This is one lever of one-handed pruning shears: the jaw that holds the branch, and its handle. Datum: pivot axis; x toward the handle's end, y toward its back; z = 0 is the joint face, with the blade on the negative side.

- Pivot bolt M7 x 0.75, entering from the blade side. Its thread run-out reaches 0.2 mm past z = 0, and 0.3 mm further after wear. An 11 mm nut clamps the back at 12 N m.
- Blade shut: edge radius 50.5 about (-24, 36.6), tip at x = -61; the hook must cover it. Handles stop on y = 0.
- Blade open by 56.5 degrees: its back lies 11.3 mm from the pivot, facing 29 degrees from x toward y.
- Spring tip, 2 mm wire, at (21.1, 8, 1.6), rocking 39 degrees.
- Latch bracket, base 10 x 7.6, at (126.5, 21.5); leaf spring foot, 6 wide, at (80, 16.9); a 2.5 mm rivet each.
- Squeeze of 400 N at x = 95, jaws blocked.
- One hardened zone; bevel at most 60 degrees.
- 30,000 a year.

The lever must hold an edge and survive a blocked squeeze, so jaw and handle are one drop forging in O1 tool steel. Jaw, neck and shoulder get a hard skin; the grip stays soft. At the neck, 400 x 85 / 77 mm3 gives about 440 MPa.

The jaw is 4 mm thick. Its hollow edge, 42.3 mm in radius, holds the branch, and its bevel is ground at the 60 degree limit. From x = -13 the face rises toward the blade, by 0.1 mm at the point, to spring the edges together.

A counterbore 0.5 mm deep clears the bolt's run-out and its wear travel, and leaves 3.5 mm of thread. The step on the cheek matches the open blade's back. The spring slot is 5 x 2.3 mm: long for rocking, close across the wire.

Bracket and leaf sit in milled pockets. The bracket has 0.1 mm a side to the walls, the leaf 0.1 mm to their rounded feet, so neither can turn and one rivet each is enough. Countersinks in the round back let the rivets be dressed flush with the palm.

CAD program (FreeCAD, mm):

```python
"""Hook half."""

import FreeCAD as App
import Part
from FreeCAD import Vector
from math import asin, atan2, cos, degrees, radians, sin, tan

STROKE = 56.5  # from the open stop to the closed stop
JAW_T = 4
DRAFT, GRIP_DRAFT = 5, 7
SKIN = 0.3  # left on the forging where a face or an edge is ground
FLOOR_R = 0.5  # milled floors have round corners
STOP_X, STOP_R, NOTCH_X, NOTCH_Y, NOTCH_R = 11, 2, 15, 2.8, 7
RELIEF_W, RELIEF = 3, 0.3  # a groove at the foot of the step, where the wheel runs out
RUN_OUT_X, RUN_OUT = 30, 7  # where the ground flat starts to climb the handle, and its angle
SEAT_AT, SEAT_ANGLE = (19.4, 7.8, 1.7), -55  # the middle of its floor, and the way that it opens
SEAT_L, SEAT_W, SEAT_R = 5, 2.3, 1
SET, SET_X = 0.1, -13  # at the hook's point, and where it starts
BACK_R = 11.3  # from the pivot to the straight back of each jaw
BLADE_BACK, HOOK_BACK = -85.5, -76  # the way that each back faces, jaws shut; the blade's is counted the other way round, from x toward -y
WAIST, WAIST_R = (4.5, 8.7), 8  # where the handle's back sweeps into the jaw
HOOK_CENTRE, HOOK_R, HOOK_HEEL, HOOK_TIP = (-31.5, 37.5), 42.3, -64, -134.5
HOOK_BACK_ENDS, HOOK_BACK_ROUND = (-16, 4.5), 11
HOOK_NOSE = [(-62.3, 7), (-61.5, 0.5)]
HOOK_SPUR = (-5.5, 11.3)  # under the blade
HOOK_BEVEL = 60
SHOULDER = [((17.5, -7), (-1.5, 9.9), 4.4, 2), ((20, -3.5), (4.3, 9.8), 4.4, 2.8), ((21.6, 0.5), (9.2, 12.1), 4.4, 4),
            ((22.8, 5.7), (14.8, 16), 4.4, 6), ((24.7, 9.8), (20, 19.5), 4.4, 7.5), ((27.8, 13), (24.8, 22.4), 4.4, 8),
            ((31.4, 14.9), (30.2, 24.8), 4.5, 8.2), ((36.5, 15.6), (36.5, 26), 5, 8.5), ((43, 14.9), (43.5, 25.4), 5.7, 8.5)]
HOOK_GRIP = ((54, 13.2, 23.3, 6.7), (67, 11.4, 21.3, 7.3), (81, 11, 20.8, 7.5), (95, 11.2, 21.2, 7.5), (107, 12, 22.4, 7.5),
             (118, 13.3, 24.2, 7.5), (127, 15, 25.7, 7.5), (132.5, 16.5, 25.4, 6.5), (136, 17.7, 23.7, 4.4), (137.7, 18.5, 21, 1.8))
FLUTE_R, FLUTE_LEAD_R, FLUTE_LEAD = 6, 12, 60  # the hollow of the inner side and the arcs on which it runs out
HOOK_FLUTE = [(45, 12.4), (100, 9.3), (123, 10.5)]
THREAD = 7
BORE = 8
SOCKET = 0.5  # the hook is counterbored so deep for that run-out, with 0.3 left to take up wear, and keeps 3.5 of thread
BRACKET_T = 1.2
BRACKET_GAP = 5.2
BRACKET_L = 10
BRACKET_AT = (126.5, 21.5)  # the middle of its seat
LEAF_T = 1.2
LEAF_W = 6
LEAF_AT = (80, 16.9)
LEAF_SEAT = (92.5, 35)  # middle and length
SEAT_PLAY, SEAT_CORNER = 0.2, 2
RIVET_D = 2.5
RIVET_GRIP = 5
RIVET_SINK = 3.8
RIVET_PLAY, SINK_LEAD = 0.1, 0.7  # the countersinks start outside the round back

ORIGIN, UP = Vector(0, 0, 0), Vector(0, 0, 1)


def polar(r, angle, origin=(0, 0)):
    return Vector(*origin) + Vector(r * cos(radians(angle)), r * sin(radians(angle)), 0)


def on_back(facing, along, off=0):
    """A point on a line that lies BACK_R + off from the pivot and faces that way."""
    return polar(BACK_R + off, facing) + polar(along, facing + 90)


HOOK_STEP = -BLADE_BACK - STROKE
SET_SLOPE = SET / (SET_X - HOOK_NOSE[0][0])
BRACKET_W = BRACKET_GAP + 2 * BRACKET_T
LATCH_SEATS = [(*BRACKET_AT, BRACKET_L + 2 * SEAT_CORNER, BRACKET_W + SEAT_PLAY),  # x, floor, length, width
               (LEAF_SEAT[0], LEAF_AT[1], LEAF_SEAT[1], LEAF_W + 2 * FLOOR_R + SEAT_PLAY)]
RIVETS = [(BRACKET_AT[0], BRACKET_AT[1] - BRACKET_T), (LEAF_AT[0], LEAF_AT[1] - LEAF_T)]


def arc(r, start, end, centre):
    """An arc from one angle to another."""
    return Part.Arc(*(polar(r, angle, centre) for angle in (start, (start + end) / 2, end))).toShape()


def tangent_arc(start, way, end):
    """An arc that leaves its start that way."""
    chord = end - start
    middle = way / way.Length + chord / chord.Length
    return Part.Arc(start, start + middle * (chord.Length / middle.Length ** 2), end).toShape()


def placed(origin, along, normal):
    """The placement that turns x along and z to the normal."""
    return App.Placement(origin, App.Rotation(along, normal.cross(along), normal))


def slab(points):
    """A profile of x and z, extruded to both sides of the XZ plane."""
    corners = [Vector(x, -30, z) for x, z in points]
    return Part.Face(Part.makePolygon(corners + corners[:1])).extrude(Vector(0, 60, 0))


def d_section(inner, back, half_width, depth):
    """A D that stands across the joint plane: a drafted inner side, two rims and a round back."""
    across = back - inner
    lean, crest, end = half_width * tan(radians(GRIP_DRAFT)), across.Length - depth, across.Length
    rim = min(0.8, 0.7 * (crest - lean))
    wall = 1 - rim / half_width
    half = [
        [(0, 0), (lean * wall, half_width * wall)],
        [(lean * wall, half_width * wall), (lean, half_width), (lean + rim, half_width)],
        [(lean + rim, half_width), (crest, half_width)],
        [(crest, half_width), (crest + 0.55 * depth, half_width), (end, 0.55 * half_width), (end, 0)],
    ]
    other_half = [[(u, -v) for u, v in reversed(poles)] for poles in reversed(half)]
    edges = []
    for poles in half + other_half:
        curve = Part.BezierCurve()
        curve.setPoles([inner + across * (u / end) + Vector(0, 0, v) for u, v in poles])
        edges.append(curve.toShape())
    return Part.Wire(edges)


def d_loft(rows):
    """A smooth body through rows of D sections, with one more set between each two."""
    rows = [(Vector(*inner), Vector(*back), *sizes) for inner, back, *sizes in rows]
    before, after = ([a * 2 - b for a, b in zip(*pair)] for pair in (rows[:2], rows[:-3:-1]))
    padded, fine = [before, *rows, after], [rows[0]]
    for four in zip(padded, padded[1:], padded[2:], padded[3:]):
        fine += [[((b + c) * 9 - a - d) / 16 for a, b, c, d in zip(*four)], four[2]]
    return Part.makeLoft([d_section(*row) for row in fine], True, False, False, 8)


step_top = on_back(HOOK_STEP, 12)
step_corner = Vector((BACK_R - NOTCH_Y * sin(radians(HOOK_STEP))) / cos(radians(HOOK_STEP)), NOTCH_Y, 0)
chord = Vector(NOTCH_X, 0, 0) - step_corner
notch_middle = degrees(atan2(chord.y, chord.x)) + 90
notch_spread = degrees(asin(chord.Length / 2 / NOTCH_R))
notch_start, notch_end = notch_middle + notch_spread, notch_middle - notch_spread - 15
notch_centre = polar(-NOTCH_R, notch_start, step_corner)

# The cheek's step, from outside the handle to beyond the closed stop. The other jaw's back lies along it when open.
step_line = [Part.makeLine(step_top, step_corner), arc(NOTCH_R, notch_start, notch_end, notch_centre)]
step_end = polar(NOTCH_R, notch_end, notch_centre)


def flute_path(points):
    """The centre line of the hollow: one long arc that runs out of the metal at both ends."""
    points = [Vector(*point) for point in points]
    middle = Part.Arc(*points).toShape()

    def lead(point, way, before, after):
        angle = degrees(atan2(way.y, way.x)) + 90
        return arc(FLUTE_LEAD_R, angle + before, angle - after, polar(-FLUTE_LEAD_R, angle, point))

    return [
        lead(points[0], middle.tangentAt(middle.FirstParameter), FLUTE_LEAD, 0),
        middle,
        lead(points[2], middle.tangentAt(middle.LastParameter), 0, FLUTE_LEAD),
    ]


def round_ends(before, corner, after, radius):
    """Where the round of a corner starts and ends."""
    corner = Vector(*corner)
    ways = [(Vector(*point) - corner).normalize() for point in (before, after)]
    run = radius / tan(ways[0].getAngle(ways[1]) / 2)
    return [corner + way * run for way in ways]


def hook_outline():
    """The edges of the outline, clockwise, in one list for each smooth run between two sharp corners."""
    heel, tip = (polar(HOOK_R - SKIN, angle, HOOK_CENTRE) for angle in (HOOK_HEEL, HOOK_TIP))
    back_end, back_corner = (on_back(HOOK_BACK, end) for end in HOOK_BACK_ENDS)
    nose = [Vector(*point) for point in HOOK_NOSE]
    spur = Vector(*HOOK_SPUR)
    cheek = [Vector(NOTCH_X, WAIST[1], 0), Vector(NOTCH_X, NOTCH_Y, 0)]
    waist = round_ends(HOOK_SPUR, WAIST, cheek[0], WAIST_R)
    pivot = round_ends(cheek[1], back_corner, back_end, HOOK_BACK_ROUND)
    return [
        [Part.makeLine(nose[1], nose[0])],
        [Part.makeLine(nose[0], tip)],
        [
            arc(HOOK_R - SKIN, HOOK_TIP, HOOK_HEEL, HOOK_CENTRE),
            tangent_arc(heel, polar(1, HOOK_HEEL + 90), spur),
        ],
        [
            Part.makeLine(spur, waist[0]),
            tangent_arc(waist[0], waist[0] - spur, waist[1]),
            Part.makeLine(waist[1], cheek[0]),
        ],
        [Part.makeLine(cheek[0], cheek[1])],
        [
            Part.makeLine(cheek[1], pivot[0]),
            tangent_arc(pivot[0], pivot[0] - cheek[1], pivot[1]),
            Part.makeLine(pivot[1], back_end),
            tangent_arc(back_end, back_end - pivot[1], nose[1]),
        ],
    ]


def stretched(edge, before, after):
    """The same line or arc, made longer at its ends."""
    rate = (edge.LastParameter - edge.FirstParameter) / edge.Length
    return edge.Curve.toShape(edge.FirstParameter - before * rate, edge.LastParameter + after * rate)


def draft_strip(run, height):
    """A strip along the outside of a run, with a drafted inner side; it reaches past the sharp corners."""
    run = list(run)
    run[0] = stretched(run[0], 2, 0)
    run[-1] = stretched(run[-1], 0, 2)
    start = run[0].valueAt(run[0].FirstParameter)
    way = run[0].tangentAt(run[0].FirstParameter)
    outward = Vector(-way.y, way.x, 0)
    slope = tan(radians(DRAFT))
    profile = [(slope, -1), (-slope * (height + 1), height + 1), (2, height + 1), (2, -1)]
    corners = [start + outward * off + Vector(0, 0, z) for off, z in profile]
    return Part.Wire(run).makePipeShell([Part.makePolygon(corners + corners[:1])], True, False)


def drafted_hook(height):
    """The forged jaw, which narrows upward from the joint plane."""
    blank = Part.makeBox(100, 50, height, Vector(-75, -25, 0))
    for run in hook_outline():
        blank = blank.cut(draft_strip(run, height))
    # the piece round the pivot is the jaw
    return [solid for solid in blank.Solids if solid.isInside(Vector(0, 0, height / 2), 1e-6, False)][0]


def rounded(length, width, radius, height=12):
    """A block that stands on the middle of its floor, with round upright edges."""
    block = Part.makeBox(length, width, height, Vector(-length / 2, -width / 2, 0))
    return block.makeFillet(radius, [edge for edge in block.Edges if edge.BoundBox.ZLength > 1])


def bevel(centre, radius, slope, start, end):
    """The wedge that the wheel takes off along an arc of edge; slope is counted outward from the arc's centre."""
    foot, top = (Vector(radius + z / tan(radians(slope)), 0, z) for z in (-1, JAW_T + 2))
    profile = Part.Face(Part.makePolygon([foot, top, Vector(foot.x, 0, top.z), foot]))
    return profile.revolve(ORIGIN, UP, end - start).rotated(ORIGIN, UP, start).translated(Vector(*centre, 0))


grip = [((x, inner), (x, back), half_width, 0.8 * (back - inner)) for x, inner, back, half_width in HOOK_GRIP]
hook = d_loft(SHOULDER + grip)

# the joint: the other jaw lies here
joint_sides = Part.makePolygon([step_end, Vector(NOTCH_X, -10, 0), Vector(-5, -10, 0), Vector(-5, 15, 0), step_top])
joint = Part.Face(Part.Wire(step_line + joint_sides.Edges)).extrude(Vector(0, 0, -2 * JAW_T))
forging = drafted_hook(JAW_T + SKIN)
hook = hook.cut(joint).fuse(forging)

relief_back = on_back(HOOK_STEP, 12, -RELIEF_W)
relief_outline = step_line + [
    Part.makeLine(step_end, polar(NOTCH_R - RELIEF_W, notch_end, notch_centre)),
    arc(NOTCH_R - RELIEF_W, notch_end, notch_start, notch_centre),
    arc(RELIEF_W, notch_start + 180, HOOK_STEP + 180, step_corner),
    Part.makeLine(polar(-RELIEF_W, HOOK_STEP, step_corner), relief_back),
    Part.makeLine(relief_back, step_top),
]
relief = Part.Face(Part.Wire(relief_outline)).extrude(Vector(0, 0, -12))
relief = relief.makeFillet(FLOOR_R, [edge for edge in relief.Edges if edge.BoundBox.ZMin > -1])
hook = hook.cut(relief.translated(Vector(0, 0, RELIEF)))

# the closed stop
stop = rounded(RUN_OUT_X, 15, STOP_R, 4 * JAW_T).translated(Vector(STOP_X + RUN_OUT_X / 2, -7.5, -2 * JAW_T))
hook = hook.cut(stop)

# the ground flats
top = polar(40, RUN_OUT, (RUN_OUT_X, JAW_T))
flat = slab([(-70, JAW_T), (RUN_OUT_X, JAW_T), (top.x, top.y), (-70, top.y)])
hook = hook.cut(flat).cut(flat.mirror(ORIGIN, UP))

path = flute_path(HOOK_FLUTE)
path_start = path[0].FirstParameter
circle = Part.makeCircle(FLUTE_R)
circle.Placement = placed(path[0].valueAt(path_start), UP, path[0].tangentAt(path_start))
flute = Part.Wire(path).makePipeShell([Part.Wire(circle)], True, False)
hook = hook.cut(flute)

# the spring's seat
spring_seat = rounded(SEAT_W, SEAT_L, SEAT_R)
spring_seat.Placement = placed(Vector(*SEAT_AT), UP, polar(1, SEAT_ANGLE))
hook = hook.cut(spring_seat)

above_set = slab([(-70, SET_SLOPE * (-70 - SET_X)), (0, -SET_SLOPE * SET_X), (0, 1), (-70, 1)])
jaw_set = forging.mirror(ORIGIN, UP).common(above_set)
hook = hook.fuse(jaw_set).cut(bevel(HOOK_CENTRE, HOOK_R, HOOK_BEVEL, HOOK_TIP - 5, HOOK_HEEL))

hook = hook.cut(Part.makeCylinder(THREAD / 2, 2 * JAW_T)).cut(Part.makeCylinder(BORE / 2, SOCKET))

for x, floor, length, width in LATCH_SEATS:
    seat = rounded(length, width, SEAT_CORNER)
    seat = seat.makeFillet(FLOOR_R, [edge for edge in seat.Edges if edge.BoundBox.ZMax < 1])
    seat.Placement = placed(Vector(x, floor, 0), Vector(1, 0, 0), Vector(0, -1, 0))
    hook = hook.cut(seat)

for x, y in RIVETS:
    start, down = Vector(x, y + RIVET_GRIP + SINK_LEAD, 0), Vector(0, -1, 0)
    sink_r = RIVET_SINK / 2 + SINK_LEAD
    hook = hook.cut(Part.makeCylinder((RIVET_D + RIVET_PLAY) / 2, 30, start, down))
    hook = hook.cut(Part.makeCone(sink_r, 0, sink_r, start, down))

result = hook.removeSplitter()
Part.show(result)
```
